A threaded spindle sets the length of an exoskeleton's shank while the foot is off the floor, and this part bears its thrust. The spindle's axis is the datum. Its 7.96 mm journal passes down through the part, and a 14 mm steel collar turns on the upper face, pressing down with up to 1,800 N once the wearer stands. Above is the underside of an aluminium sleeve, with M5 threads 19 mm to the front and back of the axis and a 26 mm wide channel between them. A hexagon head, pinned on afterwards and turned with a spanner, follows just below. A sliding member passes 8.5 mm from the axis on the inner side. Sweat and dust get in, and grease is renewed rarely. The yearly need is 100.

Steel has to turn on this part with little grease, so it is phosphor bronze. It is milled from bar, and the bore is reamed to 8 mm, which leaves the journal 0.04 mm to turn in.

The collar bears on a ring from 8 to 14 mm, 104 mm², so 1,800 N makes 17 MPa. That is modest for bronze, and the spindle turns only while the foot is off the floor.

The thrust pulls the plate away from the sleeve, and two countersunk M5 screws carry 900 N each. Taken as a free beam between them, the 7 mm thick plate sees about 210 MPa across the bore. That is the pessimistic case, and it asks for hard-drawn bar.

The width is 16 mm, which leaves 0.5 mm to the sliding member. The length is 50 mm, so the ends seat on the sleeve beyond the channel. The screw heads are sunk so that the spanner passes under them.

CAD program (CadQuery, mm):

```python
"""Spindle plate. The spindle's thrust bearing."""

import cadquery as cq

CLEARANCE = {2.5: 2.9, 3: 3.4, 4: 4.5, 5: 5.5, 6: 6.6, 8: 9, 10: 11}
SPINDLE_JOURNAL = 8
SPINDLE_PLATE = 7
SPINDLE_BOLTS = (-19, 19)


def countersunk(plate, points, size):
    """For an ISO 10642 head."""
    return plate.pushPoints(points).cskHole(CLEARANCE[size], 2.24 * size, 90)


plate = (
    cq.Workplane("XY")
    .box(16, SPINDLE_BOLTS[1] - SPINDLE_BOLTS[0] + 12, SPINDLE_PLATE, centered=(True, True, False))
    .edges("|Z")
    .fillet(3)
    .faces("<Z")
    .workplane(origin=(0, 0, 0))
    .hole(SPINDLE_JOURNAL)
)
result = countersunk(
    plate.faces("<Z").workplane(origin=(0, 0, 0)),
    [(0, y) for y in SPINDLE_BOLTS],
    5,
)
```
